- Carries a rubber buffer that ends the travel of a robot's carriage on its tube; two work side by side at each end.
- Buffer: 20 mm across, 15 mm long, with an M6 stud 10 mm long. It should meet the edge of the carriage plate, which is 20 mm thick with its middle 45.5 mm above the tube.
- Seat: the tube's flat top, steel, 8 mm wall. The buffer's tip stands 92 mm from the tube's end.
- Room across: from 59 mm to 84 mm off the tube's centreline, between the carriage's sensor brackets, which pass beside the block at one end of the tube, and the rail.
- Load: a slow overrun, taken as 3 kN along the travel at each buffer. The block must not creep along the tube.
- 240 a year.

The load acts 46 mm above the seat, so the block must resist tipping as well as sliding. I make it 60 mm long, 20 mm wide and 60 mm high, with the buffer's thread in the front face at 46 mm.

Tipping about the heel is 3,000 x 0.046 = 138 N m. Two M6 screws stand 15 and 38 mm from the heel; the front one takes about 3.1 kN, which an M6 carries. Their heads sit deep, on a floor 23 mm above the tube, so short screws do.

A 6 mm pin from the tube enters the underside and keys the block, so sliding doesn't depend on friction alone. It bears with 3,000 / (6 x 4) = 125 MPa at worst, which 6061-T6 takes.

The upper rear corner does no work, and a 45 degree slope removes it. Slope, counterbores and buffer thread suit milling from a block.

CAD program (build123d, mm):

```python
"""Stop block.

x runs from its heel, 17 mm from the tube's end, toward the carriage; y = 0 lies 72.5 mm off the tube's centreline; z = 0 is the tube's top.
"""

import math
from build123d import *

PITCH = {3: 0.5, 4: 0.7, 5: 0.8, 6: 1, 8: 1.25, 10: 1.5, 12: 1.75}  # ISO 261, coarse
TAP_DRILL = {3: 2.5, 4: 3.3, 5: 4.2, 6: 5, 8: 6.8, 10: 8.5, 12: 10.2}
CLEAR = {3: 3.4, 4: 4.5, 5: 5.5, 6: 6.6, 8: 9, 10: 11, 12: 13.5}  # ISO 273, medium
COUNTERBORE = {5: (10, 6.5), 6: (11, 6.5), 8: (14, 8.5)}
PIN_OUT = 4
PIN_HOLE = 6.1
STOP_L, STOP_W, STOP_HOLES, STOP_KEY = 60, 20, [(15, 0), (38, 0)], [(50, 0)]
TALL_STOP = dict(h=60, slope=31, floor=23, buffer=46)
STUD_L = 10
X = Vector(1, 0, 0)
Y = Vector(0, 1, 0)
HERE, FLIP = Location(), Rot(180, 0, 0)
UNDER = (Align.CENTER, Align.CENTER, Align.MAX)
CENTRE = [(0, 0)]


def frame(origin, x_dir, z_dir):
    return Location(Plane(origin, x_dir, z_dir))


def at(places, points=CENTRE, z=0, within=HERE, flip=False):
    """A pattern of points, at height z on each of the places, as seen from the piece that stands at within."""
    places = [places] if isinstance(places, Location) else places
    return [within.inverse() * place * Pos(x, y, z) * (FLIP if flip else HERE) for place in places for x, y in points]


def outline(corners, plane=Plane.XY):
    """A face through corners (x, y), or (x, y, radius) where they are rounded."""
    if all(len(corner) == 2 for corner in corners):
        face = Face(Wire.make_polygon(corners))
        return plane * (face if face.normal_at().Z > 0 else -face)
    ends = []
    for before, corner, after in zip(corners[-1:] + corners[:-1], corners, corners[1:] + corners[:1]):
        point = Vector(corner[:2])
        if len(corner) == 2:
            ends.append([point])
            continue
        back, ahead = (Vector(before[:2]) - point).normalized(), (Vector(after[:2]) - point).normalized()
        half = math.radians(back.get_angle(ahead)) / 2
        leg, rise = corner[2] / math.tan(half), corner[2] / math.sin(half) - corner[2]
        ends.append([point + back * leg, point + (back + ahead).normalized() * rise, point + ahead * leg])
    edges = [Edge.make_three_point_arc(*end) for end in ends if len(end) == 3]
    edges += [Edge.make_line(a[-1], b[0]) for a, b in zip(ends, ends[1:] + ends[:1]) if (a[-1] - b[0]).length > 1e-6]
    face = Face(Wire(edges))
    return plane * (face if face.normal_at().Z > 0 else -face)


def drill(places, diameter, depth):
    with Locations(*places):
        Cylinder(diameter / 2, depth, align=UNDER, mode=Mode.SUBTRACT)


def tap(places, size, depth):
    """Blind threads, drilled three pitches deeper."""
    drill(places, size, depth)
    drill(places, TAP_DRILL[size], depth + 3 * PITCH[size])


def counterbore(places, size, depth, sunk=None):
    drill(places, CLEAR[size], depth)
    drill(places, COUNTERBORE[size][0], sunk or COUNTERBORE[size][1])


def stop_face(stop):
    return frame((STOP_L, 0, stop["buffer"]), Y, X)


stop = TALL_STOP

high, slope = stop["h"], stop["slope"]
with BuildPart() as part:
    extrude(outline([(0, 0), (STOP_L, 0), (STOP_L, high), (slope, high), (0, high - slope)], Plane.XZ), STOP_W / 2, both=True)
    counterbore(at(HERE, STOP_HOLES, high), 6, high, high - stop["floor"])
    tap([stop_face(stop)], 6, STUD_L + 2)
    drill(at(HERE, STOP_KEY, flip=True), PIN_HOLE, PIN_OUT + 1)

result = part.part
```
